A gear puller pushes on the shaft with a screw that the user turns by spanner. Design that screw, without its hardened tip.

Requirements, measured from the screw's lower end:

- It runs in a yoke tapped M20 × 2.5, 36 mm high
- At least 200 mm of travel with the yoke's thread fully engaged
- The tip has a ground shank 6.02 mm in diameter and 9 mm long, pressed in from below; its 11 mm shoulder must carry the thrust
- The upper end takes a 7/8 inch (22.2 mm) spanner or socket
- Thrust 9.8 kN in use; 31 kN together with 80 N m when a user overdoes it, on up to 240 mm of free length
- Greased, in oily or damp workshops
- 10,000 pieces a year

Thrust, torque and a long free length act together, so I use 42CrMo4, hardened to about 34 HRC and blackened. The shank is extruded and the head upset from rod, and the thread is rolled.

The thread is 265 mm long, which leaves 229 mm of travel in a 36 mm yoke. With pinned ends, the 16.9 mm core buckles at about 130 kN over 240 mm, with yielding allowed for, or 4 times the overload. The neck above is 18.4 mm, the diameter of the rolling blank, so it needs no turning.

The hexagon is 22.2 mm across flats and 22.5 mm high, chamfered at the top so a socket finds it. It stands on a 25.8 mm collar.

The tip's seat is 6 mm in diameter and 12 mm deep, so the 9 mm shank cannot bottom before its shoulder lands. The seat's mouth opens to 6.5 mm. That leaves a 62 mm² ring under the shoulder, at about 500 MPa in the overload, where the steel yields near 900.

The part in CadQuery (millimetres):

```python
"""Forcing screw."""

import math

import cadquery as cq

THREAD_D, PITCH, THREAD_L = 20, 2.5, 265  # ISO metric M20, rolled
END_CHAMFER = 2
NECK_D, NECK_L = THREAD_D - 0.65 * PITCH, 17  # as thick as the blank of the rolled thread
COLLAR_D, COLLAR_H = 25.8, 3.5
HEX_AF, HEX_H = 22.2, 22.5  # takes a 7/8 inch spanner or socket
HEX_TOP_D, HEX_CHAMFER_H = 21, 2
CROWN_D, CROWN_H, HEAD_R = 17, 4, 0.8
COLLAR_Z = THREAD_L + NECK_L
HEX_Z = COLLAR_Z + COLLAR_H
CROWN_Z = HEX_Z + HEX_H
SEAT_D, SEAT_DEPTH, SEAT_MOUTH_D = 6, 12, 6.5  # takes the tip, whose shoulder bears on the ring round it

r, top = THREAD_D / 2, CROWN_Z + CROWN_H

# half section as radius and height, rounded at every corner of the head
profile = (
    cq.Sketch()
    .polygon([
        (0, 0), (r - END_CHAMFER, 0), (r, END_CHAMFER), (r, THREAD_L), (NECK_D / 2, THREAD_L),
        (NECK_D / 2, COLLAR_Z), (COLLAR_D / 2, COLLAR_Z), (COLLAR_D / 2, CROWN_Z - HEX_CHAMFER_H),
        (HEX_TOP_D / 2, CROWN_Z), (CROWN_D / 2, CROWN_Z), (CROWN_D / 2, top), (0, top), (0, 0),
    ])
    .vertices(cq.selectors.BoxSelector((1, COLLAR_Z - 1, -1), (COLLAR_D, top + 1, 1)))
    .fillet(HEAD_R)
)
screw = cq.Workplane("XZ").placeSketch(profile).revolve(360, (0, 0, 0), (0, 1, 0))

hex_cutter = (
    cq.Workplane("XY", origin=(0, 0, HEX_Z))
    .circle(COLLAR_D)
    .polygon(6, HEX_AF / math.cos(math.pi / 6))
    .extrude(HEX_H)
)
screw = screw.cut(hex_cutter)

result = screw.faces("<Z").workplane(origin=(0, 0, 0)).cskHole(SEAT_D, SEAT_MOUTH_D, 90, SEAT_DEPTH)
```
